Five titanium-cased units of a sea water ballast system have to go into an underwater vehicle as one set, plumbed on the bench. Design what they stand on. Quantity: one a year.

It lies on an aluminium shelf between two frames 320 apart. Origin at the middle, x across, y aft. The shelf has M8 threads at (±138, -215), (-138, 110) and (138, 132).

The units' feet, 8 thick, have 9 mm holes at:

- pump: (-85, -214), (-85, 90)
- reservoir: (10, -214), (10, 110)
- intensifier: (95, -214), (95, 130)
- pump drive: (-137, 172), (-13, 172)
- valve block: (12, 185), (136, 185)

With feet, the units cover x ±149 and y ±226 and weigh 32 kg. The crane lifts at 3 g, about 930 N in all. Everything stands in sea water, down to 6000 m at 610 bar and 2 °C, and titanium must not touch the aluminium.

The shelf carries the weight, so this piece mainly has to hold threads and insulate. A plain plate of glass epoxy laminate does both: it takes up little water, holds a thread and doesn't conduct.

Acetal would do so too and is easier to cut, but it shrinks too much at depth: about 0.55% more than titanium, 0.4% of it from the pressure. Between the intensifier's screws, 344 apart, that is 1.9 mm, and M8 screws in 9 mm holes can shift only 1 mm, so the plate would strain its screws and threads. The laminate shrinks about 0.2%: 0.7 mm between the intensifier's screws, and 0.9 mm between the shelf's farthest threads, 443 apart. Both are within the 1 mm, even without counting that the titanium and the aluminium shrink a little too.

The plate is 300 x 460. It covers all the feet and leaves 10 mm to the frame on each side. It is 15 thick: M8 x 20 screws pass the 8 mm feet, take 12 mm of thread, and end 3 mm above the shelf. No metal path runs from the units' screws to the aluminium.

Ten tapped M8 holes go right through, so they can be drilled and tapped from one side. The shelf closes them below, so a little sea water stays under each screw. Four 9 mm holes match the shelf's threads. With the units in place their screws can still be reached from above, so the set goes in whole. The vehicle's cables, their rubber combs, glued to the frames, and two foam blocks on cross rods come later and lie over it: before the set comes out whole, the rods must be drawn, the foam and the cables lifted out and the combs in its way cut loose.

Routing a slab needs no tooling, which suits a single plate. The glass soon blunts steel, so the cutters are of carbide, and the dust, which harms the lungs, is drawn off.

The model, in CadQuery:

```python
"""Ballast rack, of glass epoxy laminate. The ballast units stand on it in the sea, which cools them."""

import cadquery as cq

SIDES = (1, -1)
BALLAST_RACK = (300, 460, 15)
FOOT_L = 24
BALLAST_UNITS = {  # x and y on the rack, turn, length, width and height
    "Ballast pump": (-85, -62, 0, 280, 120, 122), "Oil reservoir": (10, -52, 0, 300, 60, 100), "Intensifier": (95, -42, 0, 320, 100, 102),
    "Pump drive": (-75, 172, 90, 100, 100, 110), "Valve block": (74, 185, 90, 100, 80, 90)}
CLEARANCE = {3: 3.4, 4: 4.5, 5: 5.5, 6: 6.6, 8: 9, 10: 11, 12: 13.5, 16: 17.5}

BALLAST_SCREWS = [(-138, -215), (138, -215), (-138, 110), (138, 132)]


def on_ballast_rack(name):
    x, y, turn, *_ = BALLAST_UNITS[name]
    return cq.Location((x, y, 0), (0, 0, 1), turn)


def foot_screws(name):
    return [cq.Location((0, s * (BALLAST_UNITS[name][3] + FOOT_L) / 2, 0)) for s in SIDES]


feet = [(on_ballast_rack(name) * p).toTuple()[0] for name in BALLAST_UNITS for p in foot_screws(name)]

result = (
    cq.Workplane("XY")
    .box(*BALLAST_RACK, centered=(True, True, False))
    .faces(">Z").workplane(origin=(0, 0, 0))
    .pushPoints(BALLAST_SCREWS).hole(CLEARANCE[8])
    .pushPoints(feet).hole(8)
)
```
